- Sits under a cinema camera and slides fore and aft in a gimbal cage, to balance it.
- Datum: under the tilt axis, on the plate's lower face; y to the rear.
- The cage bar is 18 mm wide and 12 thick, centred at y = 0. Two slots go right through it from top to bottom, each 17 mm long in x and 12 wide, centred at x = ±18.5. Its two jaws press down on 45° flanks that start 2 mm up, on a foot 56 mm wide.
- Camera on top: two 3/8-16 threads, 11 mm deep, at y = 30 and 70. Screws are 14 mm long, with heads 16 mm across and 5 high. The jaws stand 9 mm high and must stay clear of the camera.
- A lens-rod block bolts to the front end, at y = −45, by two M4 screws 22 mm apart.
- With the jaws slack, the camera must not slide out forward. A bought M5 spring plunger, 9 mm long with a 3 mm pin, is available.
- Load: 120 N. 60 a year.

Sliding and clamping need straight, accurate flanks, so the plate is milled from 6061: 150 mm long, 56 wide and 10 thick, with 8 mm bevels that leave a 40 mm top. The thickness keeps the camera 1 mm above the jaws.

The camera screws sit in 17 mm counterbores, 5.5 mm deep, so their heads stay 0.5 mm inside the sliding face. The 4.5 mm left under each head gives 9.5 mm of thread in the camera, short of the hole's bottom.

Three windows, 36 mm wide, lighten the plate ahead of the camera screws, between them and behind them. The front one stops at y = −31, clear of the M4 holes for the rod block.

The plunger threads in at (15, 28), beside the front camera screw. Its pin stands out below, behind the cage bar. If the jaws are slack, the plate can run forward about 17 mm before the pin meets the bar. A finger presses it in to free the camera, but at x = 15 the pin crosses one of the bar's slots and springs out again there. Its tip is then 9 mm up a slot 12 mm wide, too deep for a finger, so a hex key from below must press it a second time. The same happens when the camera is loaded from the front.

CAD program (CadQuery, mm):

```python
"""Camera plate. Dovetail plate; two 3/8-16 screws hold the camera. The origin lies under the tilt axis."""

import cadquery as cq

DOVETAIL = (56, 150, 10)
DOVETAIL_Y = -45
DOVETAIL_BEVEL = 8
CAMERA_SCREWS = (30, 70)
PLATE_WINDOWS = [(-7, 48), (50, 17), (91, 18)]
SAFETY_PIN = (15, 28)  # behind the bar, it stops a slack plate from sliding out forward
ROD_BLOCK_SCREW = 11
PITCH = {4: 0.7}
BOTH = (1, -1)


def tap(size, depth):
    """Blind tapped hole along +Y: thread, core and drill point."""
    core, deep = size - PITCH[size], depth + 2 * PITCH[size]
    return (
        cq.Workplane("XY")
        .polyline([
            (0, 0),
            (size / 2, 0),
            (size / 2, depth),
            (core / 2, depth),
            (core / 2, deep),
            (0, deep + 0.3 * core),
        ])
        .close()
        .revolve(360, (0, 0, 0), (0, 1, 0))
    )


width, length, height = DOVETAIL
piece = (
    cq.Workplane("XY", origin=(0, DOVETAIL_Y, 0))
    .box(width, length, height, centered=(True, False, False))
    .edges("|Y and >Z")
    .chamfer(DOVETAIL_BEVEL)
)

for y, long in PLATE_WINDOWS:
    window = cq.Workplane("XY", origin=(0, y, 0)).rect(36, long).extrude(height).edges("|Z").fillet(6)
    piece = piece.cut(window)

camera_spots = [(0, y) for y in CAMERA_SCREWS]
piece = piece.cut(cq.Workplane("XY").pushPoints(camera_spots).circle(17 / 2).extrude(5.5))
piece = piece.cut(cq.Workplane("XY").pushPoints(camera_spots).circle(10 / 2).extrude(height))
piece = piece.cut(cq.Workplane("XY").pushPoints([SAFETY_PIN]).circle(5 / 2).extrude(height))

for s in BOTH:
    piece = piece.cut(tap(4, 10).translate((s * ROD_BLOCK_SCREW, DOVETAIL_Y, height / 2)))

result = piece
```
